Inside our submarine a pushrod turns each control shaft, and this part joins the two. Three shafts need one each.

The shaft is 4.96 mm in diameter, with a flat 1.7 mm from its axis, 5 mm long and centred 20 mm from the middle of the hull. At mid-swing, seen from outboard, the flat faces a quarter turn clockwise from the ball. The pushrod ends in a ball link whose centre must lie 14 mm from the shaft's axis and 14 mm from the hull's middle. Its ball is 6 mm wide, with an M2 × 10 screw through it that enters from inboard.

On two of the shafts the part bears, on its inboard side, on a 12 mm sleeve that ends 11 mm from the middle. In the bow, a fork holds it in line until the shaft goes in; the fork's seat is 10.6 mm in diameter and spans 12 to 16 mm from the middle.

It swings ±30°. The servo's peak torque of 0.3 N·m becomes 25 N at the ball. The place is dry.

The ball's place sets the shape. With the ball 6 mm wide and centred 14 mm from the hull's middle, its outboard face lies at 17. An arm 6 mm thick, centred over the shaft's flat at 20, starts exactly there.

I mill it from brass: one profile with two faces, no rust, and good small threads. The hub is 13 mm in diameter, so an M3 × 4 set screw standing on the flat, 5.7 mm out, stays below the surface. The arm tapers to a 7 mm end, with an M2 hole 14 mm from the axis. The ball screw has 4 mm left for it after passing the ball.

A boss, 10 mm in diameter and 6 long, runs inboard to the sleeve. It turns in the bow's fork with 0.3 mm of room all round, and makes the bore 12 mm long, which keeps the arm square.

Strength is no issue: beside the hub 25 N × 7.5 mm bends a section 6 × 10 mm, about 2 MPa.

CAD program (CadQuery, mm):

```python
"""Lever. Its boss points inboard, along -z. The origin is on the shaft's axis, 20 mm from the middle of the hull."""

import math
import cadquery as cq

SHAFT_D = 5
JOINER_LENGTH = 22
ARM, LEVER_HUB_D, LEVER_END_D, LEVER_THICK = 14, 13, 7, 6
BALL_WIDTH = 6
LEVER_X = ARM + (BALL_WIDTH + LEVER_THICK) / 2
STOCK_START = JOINER_LENGTH / 2
LEVER_BOSS_D, LEVER_BOSS = 10, LEVER_X - LEVER_THICK / 2 - STOCK_START


def lever_flank():
    """Where the straight flank leaves the hub and meets the end."""
    lean = math.asin((LEVER_HUB_D - LEVER_END_D) / 2 / ARM)
    normal = cq.Vector(math.sin(lean), math.cos(lean))
    return normal * (LEVER_HUB_D / 2), cq.Vector(ARM, 0) + normal * (LEVER_END_D / 2)


hub, end = lever_flank()
lever = (
    cq.Workplane("XY")
    .moveTo(hub.x, hub.y)
    .lineTo(end.x, end.y)
    .threePointArc((ARM + LEVER_END_D / 2, 0), (end.x, -end.y))
    .lineTo(hub.x, -hub.y)
    .threePointArc((-LEVER_HUB_D / 2, 0), (hub.x, hub.y))
    .close()
    .moveTo(ARM, 0)
    .circle(1)
    .extrude(LEVER_THICK / 2, both=True)
)
boss = cq.Workplane("XY", origin=(0, 0, -LEVER_THICK / 2)).circle(LEVER_BOSS_D / 2).extrude(-LEVER_BOSS)
lever = (
    lever.union(boss)
    .faces("<Z")
    .workplane(origin=(0, 0, 0))
    .hole(SHAFT_D)
    .edges("%CIRCLE")
    .filter(lambda e: abs(e.radius() - SHAFT_D / 2) < 0.01)
    .chamfer(0.3)
)

result = lever.cut(cq.Workplane("XZ").circle(3 / 2).extrude(LEVER_HUB_D))
```
